A painting robot's foot needs a cover in two mirrored halves that can come off with the arm in place; this is the half on the -y side. Heights are from the pedestal's top, angles from the front about the waist axis. The cover turns with a turntable whose top is at 93 mm, with M5 threads on a 183 mm radius at -20°, -95° and -141°. A 194 mm neck rises from it, with M5 threads at 143 mm height, at -68° and -117°. A fixed disc of 270 mm radius lies below, its top at 20 mm. The belt drive inside reaches 250 mm radius and 80 mm height. Stay under 180 mm height and inside 300 mm radius. Powder settles on it and is wiped off. 60 a year.

Sixty sets a year suit vacuum forming: one cheap mould makes the whole dome, which is sawn into this half and its partner. The cut leaves 1 mm between them.

ABS of 3.5 mm is stiff enough at this size and takes paint. The walls lean 3° so the dome leaves its mould, and a 46 mm edge radius keeps the sheet from thinning and is easy to wipe.

The skirt's radius is 273 mm, just outside the fixed disc. It ends at 26 mm height, 6 mm above the disc, so it never rubs. That gap does let some powder in.

The flat top rests on the turntable. A collar rises to 155 mm, where it has 0.3 mm of play round the neck. Five 5.5 mm holes take M5 screws, three from above and two from the side, all within reach with the arm mounted.

The model, in build123d:

```python
"""Near foot cover."""

import math
from build123d import *

SLEW_T = 28
SLEW_Z, TABLE_SEAT = 16, 1  # height of the waist bearing's underside, and how deep the belt wheel on that bearing is let into the turntable
WHEEL_HUB = 30
TABLE_Z = SLEW_Z + SLEW_T + WHEEL_HUB - TABLE_SEAT
TABLE_T = 20
DOME_R, DOME_SKIRT, DOME_EDGE, DOME_WALL, COLLAR_TOP = 273, 26, 46, 3.5, 155
DOME_SCREW_R, DOME_SCREWS, COLLAR_SCREWS, COLLAR_SCREW_Z = 183, (20, 95, 141), (68, 117), 143
NECK_D = 194
NECK_Z = TABLE_Z + TABLE_T
DRAFT = 3
LOW, HIGH = (Align.CENTER, Align.CENTER, Align.MIN), (Align.CENTER, Align.CENTER, Align.MAX)
WAYS = {"+z": (0, 0, 0), "-z": (180, 0, 0), "+y": (-90, 0, 0), "-y": (90, 0, 0), "+x": (0, 90, 0), "-x": (0, -90, 0)}
CLEAR = {3: 3.4, 4: 4.5, 5: 5.5, 6: 6.6, 8: 9, 10: 11, 12: 13.5, 16: 17.5}


def sin(angle):
    return math.sin(math.radians(angle))


def cos(angle):
    return math.cos(math.radians(angle))


def polar(radius, angle):
    return radius * cos(angle), radius * sin(angle)


def at(x, y, z, way="+z", turn=0):
    """A place whose z points the given way."""
    return Location((x, y, z), WAYS[way]) * Rot(0, 0, turn)


def tangent(a, b):
    """The outward angle of the straight that leaves circle a for circle b, both (x, y, radius)."""
    return math.degrees(math.atan2(b[1] - a[1], b[0] - a[0]) - math.acos((a[2] - b[2]) / math.dist(a[:2], b[:2])))


def run(circles, inset=0, closed=True):
    """The straights and arcs of a band that is drawn anticlockwise round circles (x, y, radius), moved inward by inset."""
    pairs = list(zip(circles, circles[1:] + circles[:1]))[:None if closed else -1]
    angles = [tangent(a, b) for a, b in pairs]
    on = lambda c, angle: Vector(c[:2]) + Vector(polar(c[2] - inset, angle))
    edges = []
    for k, (a, b) in enumerate(pairs):
        edges.append(Edge.make_line(on(a, angles[k]), on(b, angles[k])))
        if closed or k + 1 < len(pairs):
            leaving = angles[(k + 1) % len(pairs)]
            sweep = (leaving - angles[k]) % 360 - (360 if b[2] < 0 else 0)
            edges.append(Edge.make_three_point_arc(on(b, angles[k]), on(b, angles[k] + sweep / 2), on(b, leaving)))
    return edges


def strip(circles, thickness):
    """The edge view of a bent sheet: it starts and ends at circles of no radius, and its thickness lies inward."""
    outer, inner = run(circles, 0, False), run(circles, thickness, False)
    face = Face(Wire([*outer, Edge.make_line(outer[-1] @ 1, inner[-1] @ 1), *inner, Edge.make_line(inner[0] @ 0, outer[0] @ 0)]))
    return face if face.normal_at().Z > 0 else -face


def drilled(d, depth):
    Cylinder(d / 2, depth, align=HIGH, mode=Mode.SUBTRACT)


COLLAR_R = NECK_D / 2 + DOME_WALL + 0.3  # outside, at the top


def dome_line(rise=0):
    """The outside of the foot's cover, from 5 mm under its skirt to 5 mm plus rise above its collar; both ends are trimmed off later."""
    top, blend, lean = NECK_Z + DOME_WALL, 10, sin(DRAFT) / cos(DRAFT)
    shoulder = (DOME_R - DOME_EDGE / cos(DRAFT) - (top - DOME_EDGE - DOME_SKIRT) * lean, top - DOME_EDGE, DOME_EDGE)
    return [(DOME_R + 5 * lean, DOME_SKIRT - 5, 0), shoulder, (COLLAR_R + (COLLAR_TOP - top - blend) * lean + blend / cos(DRAFT), top + blend, -blend), (COLLAR_R - (5 + rise) * lean, COLLAR_TOP + 5 + rise, 0)]


side = -1

with BuildPart() as cover:
    with BuildSketch(Plane.XZ) as section:
        add(strip(dome_line(), DOME_WALL))
    revolve(axis=Axis.Z, revolution_arc=180 * side)
    with Locations((0, side * (DOME_R + 0.5), DOME_SKIRT)):
        Box(4 * DOME_R, 2 * DOME_R, COLLAR_TOP - DOME_SKIRT, align=LOW, mode=Mode.INTERSECT)
    with Locations([(*polar(DOME_SCREW_R, side * angle), NECK_Z + DOME_WALL) for angle in DOME_SCREWS]):
        drilled(CLEAR[5], DOME_WALL)
    with Locations([Rot(0, 0, side * angle) * at(COLLAR_R + 3, 0, COLLAR_SCREW_Z, "+x") for angle in COLLAR_SCREWS]):
        drilled(CLEAR[5], 10)

result = cover.part
```
